Two such parts hang a full spray tank under a drone's hub.

Datum: the hub's flat underside, on the tank's centreline.
- M3 threads in the underside, 88 mm to each side.
- The tank is 160 mm wide and its bottom is 177 mm down. A groove 1.5 mm deep, with a floor 17 mm wide, runs round it; the lower corners of that floor have a 22.5 mm radius.
- Foam above the tank presses it down, so the part is always in tension: two pads of 14 x 118 mm, squeezed from 6 to 4 mm. The rear part takes about 44% of their push.
- Tank and liquid weigh 5.5 kg. In a landing at three times weight the rear one carries about 70% of it, 57 N at each end.
- Except at the screws, nothing may stand out from the tank's sides or bottom.
- Wet with crop chemicals.
- 240 a year.

A U of sheet metal follows the groove and needs no buckle. It is cut by laser from 1.5 mm 5052-H32, which bends without cracking, and anodised. At 1.5 mm it lies flush in the groove, and at 15 mm wide it has 1 mm of room on each side.

The two lower corners are rolled to the tank's own radius, so the strap bears along the whole curve and not on an edge. At the top, lugs turn outward to 94 mm from the centreline, where the screws can be reached from below beside the tank.

The lug is weakest at its screw hole: 57 N x 8.75 mm on a section of (15 − 4) x 1.5² / 6 = 4.1 mm³ gives about 121 MPa, a little under two thirds of what this alloy yields at. The foam's push comes on top: the lug yields at about 91 N, which leaves 34 N at each end, and a firm foam could exceed that. So the pads must be of a soft foam that gives by a third at no more than 20 kPa. On 3300 mm² that is 66 N, or 14.5 N at each rear end, and the lug then bears about 152 MPa, just under four fifths of yield. The screw holes are 4 mm, which takes up small errors in the bends.

The part in CadQuery (millimetres):

```python
"""Tank strap. Cut from sheet and bent; z counts from the ground, and the hub's underside is at z = 310."""

import cadquery as cq

SIDES = (1, -1)
SHEET = 2
ARM_Z, HUB_GAP = 327, 30
FLOOR_Z = ARM_Z - HUB_GAP / 2
BELLY_Z = FLOOR_Z - SHEET
TANK_W = 160
TANK_BOTTOM = 133
TANK_FILLET = 24
STRAP_W = 15
STRAP_T = 1.5
STRAP_SCREW_X = 88
STRAP_END_X = 94
STRAP_HOLE = 4


def round_corners(body, x, z, radius):
    """Round the two edges across the strap at (-x, z) and (x, z)."""
    return (
        body.edges("|Y")
        .filter(lambda e: abs(abs(e.Center().x) - x) < 0.01 and abs(e.Center().z - z) < 0.01)
        .fillet(radius)
    )


outer, inner = TANK_W / 2, TANK_W / 2 - STRAP_T
strap = (
    cq.Workplane("XZ", origin=(0, STRAP_W / 2, 0))
    .polyline([
        (-STRAP_END_X, BELLY_Z),
        (-inner, BELLY_Z),
        (-inner, TANK_BOTTOM + STRAP_T),
        (inner, TANK_BOTTOM + STRAP_T),
        (inner, BELLY_Z),
        (STRAP_END_X, BELLY_Z),
        (STRAP_END_X, BELLY_Z - STRAP_T),
        (outer, BELLY_Z - STRAP_T),
        (outer, TANK_BOTTOM),
        (-outer, TANK_BOTTOM),
        (-outer, BELLY_Z - STRAP_T),
        (-STRAP_END_X, BELLY_Z - STRAP_T),
    ])
    .close()
    .extrude(STRAP_W)
)

# bends under the hub
strap = round_corners(strap, outer, BELLY_Z - STRAP_T, STRAP_T)
strap = round_corners(strap, inner, BELLY_Z, 2 * STRAP_T)

# bends round the tank
strap = round_corners(strap, inner, TANK_BOTTOM + STRAP_T, TANK_FILLET - STRAP_T)
strap = round_corners(strap, outer, TANK_BOTTOM, TANK_FILLET)

screw_holes = (
    cq.Workplane("XY", origin=(0, 0, BELLY_Z - 2 * STRAP_T))
    .pushPoints([(side * STRAP_SCREW_X, 0) for side in SIDES])
    .circle(STRAP_HOLE / 2)
    .extrude(3 * STRAP_T)
)

result = strap.cut(screw_holes)
```
